This is the first moving bone of a motorised prosthetic thumb. It joins the driven base joint to the outer joint.

Datum: base pin at (0, 0), positions (y, z), z toward the tip, +y toward the thumb's back. The base pin, 3.02 mm in diameter, is fixed in your part. Two cranks stand 6 mm apart on it and drive you through a 2 mm key at (−1.5, 2.6). The carrier has a round nose, and its front face, which your end swings over, lies 6.3 mm from the pin. The outer joint's 3 mm pin sits at (1.7, 27.2), also fixed in your part, with a 10.4 mm wide tongue turning on it. A 3 mm link runs lengthwise in the mid-plane and needs a way 5 mm wide from y 2.6 to 9.4. A 0.6 mm tendon is knotted at x 3.9, y 5.8.

Knocked shut, the thumb must stop at 90°. There it can meet a flat face on the drive, square to the carrier, 4.9 mm behind the base pin. Across the middle, this face lies between 5.1 and 6.3 mm from the pin toward the palm. Drive torque peaks at 1.2 N m. Make 100 a year for sweaty, dusty wear.

Two pins are pressed in here and the drive's torque comes through a small key, so the part needs firm metal bores. It is milled from 7075-T6 and anodised.

A tongue 6 mm wide fits between the cranks. At the section through the key's hole, 1,200 N mm on 37 mm³ gives about 32 MPa. The body starts at z 7.25, which clears the carrier's front by 0.95 mm when the thumb is shut.

Above that the body is hollow, 14.7 mm wide outside and 10.8 inside. The outer tongue has 0.2 mm a side, and the cheeks that hold its pin are 1.95 mm thick. Windows toward the palm and the back let the outer segment swing. The base has a passage 5.2 mm wide for the link. Beside it a 0.8 mm hole takes the tendon, with a 1.6 mm pocket for the knot.

A block on the tongue's front puts a flat at y −4.9. At 90° it lies flat on the drive's face, so a knock ends on a surface and not on an edge.

The part in CadQuery (millimetres):

```python
"""Thumb inner segment. Knocked shut, the thumb stops flat on its drive block at 90 deg, where its link is still clear and the return spring can open it."""

import math
import cadquery as cq

MIDDLE_JOINT = (1.7, 27.2)  # the black ends of its pin lie just under the cheeks' faces
JOINT_PIN = 3
KEY_D = 2
PIN_PRESS = 0.02  # a pressed pin's interference, twice the tolerance of a reamed hole
LEAD_IN, SMALL_LEAD_IN = 0.3, 0.15  # chamfer on pins, journals and the mouths of their bores; the small one where the wall is thin
BLOCK_TOP = -4.9
KEY_R = 3
THUMB_CRANK_START = -60
INNER_W, INNER_BASE, INNER_FRONT, INNER_TOP = 14.7, 7.25, -5.2, 32
INNER_BACK = [(10.7, INNER_BASE), (11.4, 15.6), (11.7, 19.3)]
INNER_FRONT_R, INNER_BACK_R, WINDOW_EDGE_R, CHEEK_EDGE_R = 4.2, 2.4, 0.7, 1.3
CHEEK = [(-5, 26.4, 1.5), (0.4, INNER_TOP, 1.5), (8.8, INNER_TOP, 5)]
WINDOW_W, WINDOW_Z, BACK_WINDOW_Z, HOLLOW_Z, HOLLOW_Y, HOLLOW_R = 10.8, 13.7, 19.3, 9.5, (-3.4, 9.4), 3.1
PASSAGE_FRONT, PASSAGE_R, KNOT_HOLE, KNOT_ROOM = 2.6, 2.55, 0.8, (1.6, 1.2)  # the link's way; the tendon's hole, and the room of its knot
THUMB_INNER = (THUMB_CRANK_START, 5.2, HOLLOW_Y[1], (3.9, 5.8))  # the passage reaches back as far as the hollow, for the link's swing, and the knot lies beside it
TONGUE_W, TONGUE_FRONT, TONGUE_BACK, TONGUE_R = 6, -4.2, 2.4, 3.3
THUMB_STOP_Z = 5  # where the stop on the thumb's tongue starts
X = cq.Vector(1, 0, 0)
Z = cq.Vector(0, 0, 1)


def polar(r, angle, centre=(0, 0)):
    return centre[0] + r * math.cos(math.radians(angle)), centre[1] + r * math.sin(math.radians(angle))


def heading(a, b):
    return math.degrees(math.atan2(b[1] - a[1], b[0] - a[0]))


def both_sides(points):
    """A right half, completed by its mirror image."""
    return [*points, *[(-p[0], *p[1:]) for p in reversed(points)]]


def sketch(plane, points):
    """A closed outline on a workplane, through (u, v) or (u, v, corner radius)."""
    spots, corners = [cq.Vector(p[0], p[1]) for p in points], []
    for k, (p, spot) in enumerate(zip(points, spots)):
        if len(p) < 3:
            corners.append([spot])
            continue
        back, on = (spots[k - 1] - spot).normalized(), (spots[(k + 1) % len(spots)] - spot).normalized()
        half = back.getAngle(on) / 2
        corners.append(
            [
                spot + back * (p[2] / math.tan(half)),
                spot + (back + on).normalized() * (p[2] / math.sin(half) - p[2]),
                spot + on * (p[2] / math.tan(half)),
            ]
        )
    outline = plane.moveTo(corners[0][-1].x, corners[0][-1].y)
    for corner in corners[1:] + corners[:1]:
        outline = outline.lineTo(corner[0].x, corner[0].y)
        if len(corner) == 3:
            outline = outline.threePointArc(corner[1].toTuple()[:2], corner[2].toTuple()[:2])
    return outline.close()


def side(x):
    """Sketches in (y, z), extruded toward +X."""
    return cq.Workplane("YZ", origin=(x, 0, 0))


def front(y):
    """Sketches in (x, z), extruded toward -Y."""
    return cq.Workplane("XZ", origin=(0, y, 0))


def plan(z):
    return cq.Workplane("XY", origin=(0, 0, z))


def oblong(u0, u1, v0, v1, r):
    return [(u0, v0, r), (u1, v0, r), (u1, v1, r), (u0, v1, r)]


def drilled(at, along, d, depth, lead_in=0):
    """The body of a hole along X or Z, with the drill's point and a lead-in at its mouth."""
    r = d / 2
    mouth = [(r + lead_in, -0.2), (r + lead_in, 0), (r, lead_in)] if lead_in else [(r, -0.2)]
    across = cq.Vector(0, 1, 0)
    return (
        cq.Workplane(cq.Plane(origin=at, xDir=across, normal=across.cross(along)))
        .polyline([(0, -0.2), *mouth, (r, depth), (0, depth + 0.6 * r)])
        .close()
        .revolve(360, (0, 0), (0, 1))
    )


def segment_holes(crank_start, knot):
    key, knot = polar(KEY_R, crank_start + 180), (*knot, INNER_BASE)
    return [
        drilled((TONGUE_W / 2, 0, 0), -X, JOINT_PIN, TONGUE_W + 1, LEAD_IN),
        drilled((-TONGUE_W / 2, *key), X, KEY_D, TONGUE_W + 0.5, SMALL_LEAD_IN),
        drilled((INNER_W / 2, *MIDDLE_JOINT), -X, JOINT_PIN - PIN_PRESS, INNER_W + 1, SMALL_LEAD_IN),
        drilled(knot, Z, *KNOT_ROOM),
        drilled(knot, Z, KNOT_HOLE, HOLLOW_Z - INNER_BASE + 0.3),
    ]


def inner_segment(crank_start, passage_w, passage_back, knot):  # knot: (x, y) in the base
    half, window, passage = INNER_W / 2, WINDOW_W / 2, passage_w / 2
    rows = [*INNER_BACK, (INNER_BACK[-1][0], INNER_TOP)]
    sections = [
        sketch(plan(z), both_sides([(half, INNER_FRONT, INNER_FRONT_R), (half, back, INNER_BACK_R)])).val()
        for back, z in rows
    ]
    segment = cq.Workplane(obj=cq.Solid.makeLoft(sections, True))

    slope = (INNER_BACK[-1][0] - CHEEK[-1][0]) / (INNER_TOP - BACK_WINDOW_Z)
    outline = [
        (INNER_FRONT - 1, CHEEK[0][1] - 1.2), *CHEEK[1:], (CHEEK[-1][0] + slope * INNER_TOP, 0), (INNER_FRONT - 1, 0)
    ]
    cheeks = sketch(side(-half), outline).extrude(INNER_W).faces("<X or >X").edges().fillet(CHEEK_EDGE_R)
    segment = segment.intersect(cheeks)

    flank = math.degrees(math.acos(TONGUE_R / math.hypot(TONGUE_FRONT, 1.5))) + heading((0, 0), (TONGUE_FRONT, 1.5))
    tongue = (
        side(-TONGUE_W / 2)
        .moveTo(TONGUE_BACK, INNER_BASE + 1)
        .lineTo(TONGUE_BACK, math.sqrt(TONGUE_R**2 - TONGUE_BACK**2))
        .threePointArc((0, -TONGUE_R), polar(TONGUE_R, flank))
        .lineTo(TONGUE_FRONT, 1.5)
        .lineTo(TONGUE_FRONT, INNER_BASE + 1)
        .close()
        .extrude(TONGUE_W)
    )
    palm_window = sketch(
        front(HOLLOW_Y[1]), both_sides([(window, WINDOW_Z, window - 0.05), (window, INNER_TOP + 1)])
    ).extrude(INNER_W + 2)  # window on the palm side
    back_window = sketch(
        front(INNER_W), both_sides([(window, BACK_WINDOW_Z, 1.6), (window, INNER_TOP + 1)])
    ).extrude(INNER_W)
    hollow = sketch(plan(HOLLOW_Z), oblong(-window, window, *HOLLOW_Y, HOLLOW_R)).extrude(INNER_TOP)
    link_way = sketch(  # way of the coupling link
        plan(INNER_BASE - 0.01), oblong(-passage, passage, PASSAGE_FRONT, passage_back, PASSAGE_R)
    ).extrude(INNER_TOP)

    segment = (
        segment.union(tongue)
        .cut(palm_window)
        .cut(back_window)
        .cut(hollow)
        .cut(link_way)
        .edges()
        .filter(
            lambda e: all(
                abs(p.x) < window + 0.01 and p.y < HOLLOW_Y[0] - 1 and p.z > WINDOW_Z - 0.1
                for p in (e.startPoint(), e.endPoint())
            )
        )
        .fillet(WINDOW_EDGE_R)
    )
    for hole in segment_holes(crank_start, knot):
        segment = segment.cut(hole)
    return segment


stop = (
    side(-TONGUE_W / 2)
    .moveTo(BLOCK_TOP, THUMB_STOP_Z)
    .lineTo(TONGUE_FRONT, THUMB_STOP_Z)
    .lineTo(TONGUE_FRONT, INNER_BASE)
    .lineTo(BLOCK_TOP, INNER_BASE)
    .close()
    .extrude(TONGUE_W)
)

result = inner_segment(*THUMB_INNER).union(stop)
```
